- Closes one side of a welding cart's cabinet and lets its power source breathe: at least 0.05 m² of opening per side.
- Datum: rear edge of the front wall's return, at deck level.
- A 40 mm square post starts 550 mm behind it, with corners of 3 mm radius. The panel's outside is flush with post and return.
- The underside of the cabinet's top is 537.1 mm above the deck.
- All electrical units inside have closed cases of their own, so the openings need not keep a hand out.
- Load: knocks and leaning, and a share of the wire feeder on the cabinet's top, which is welded to the panel; feeder and full spool are taken as 300 N.
- 600 a year, for left and right alike.

A flat blank does this job, so the panel is 1.9 mm DC01, laser cut with no bends. Being symmetrical through its thickness, it serves both sides of the cart.

It measures 549.7 x 536.6 mm. The front edge keeps 0.5 mm from the return. The rear edge runs 0.2 mm past the post's front plane and lands on its rounded corner, which leaves a natural groove for the weld. The upper edge stays 0.5 mm under the cabinet's top: a panel that filled the whole 537.1 mm between deck and top would have no play, and a top folded slightly low would keep it from going in. The weld bridges that gap as it does at the return.

For air I use twelve round holes of 90 mm, three across and four up, at pitches of 170 and 130 mm. Together they open 12 × π/4 × 90² = 0.076 m², half as much again as asked. A few large holes take far fewer laser pierces than rows of slots. The webs between them stay 80 and 40 mm wide, so the panel keeps its stiffness. Across a row of holes 280 mm of sheet remain, or 531 mm², so even the feeder's whole 300 N would press it with only 0.6 N/mm². Sheet this thin buckles long before it yields, but even as upright strips, 280 mm wide in all and free at their sides, it bears π² × 210 000 × (280 × 1.9³ / 12) / 537² = 1150 N, almost four times that load. Powder coat follows after welding.

CAD program (FreeCAD, mm):

```python
"""Side panel. x runs rearward and starts 250 mm ahead of the return's rear edge; y runs up from the deck, z through the sheet."""

import FreeCAD as App
import Part
from FreeCAD import Vector

CAB_FRONT, CAB_BACK, CAB_H, CAB_RETURN = 205, 840, 539, 45
SHEET_T = 1.9
VENT_D, VENT_PITCH, VENT_MID = 90, (170, 130), (520, 274)
POST = 40
SIDE_FRONT, SIDE_BACK = CAB_FRONT + CAB_RETURN + 0.5, CAB_BACK - POST + 0.2

panel = Part.makeBox(
    SIDE_BACK - SIDE_FRONT, CAB_H - SHEET_T - 0.5, SHEET_T, Vector(SIDE_FRONT, 0, 0)
)  # 0.5 of play under the top

vents = []
for i in range(3):
    for j in range(4):
        x = VENT_MID[0] + (i - 1) * VENT_PITCH[0]
        y = VENT_MID[1] + (j - 1.5) * VENT_PITCH[1]
        vents.append(Part.makeCylinder(VENT_D / 2, SHEET_T + 2, Vector(x, y, -1)))

result = panel.cut(Part.makeCompound(vents))
Part.show(result)
```
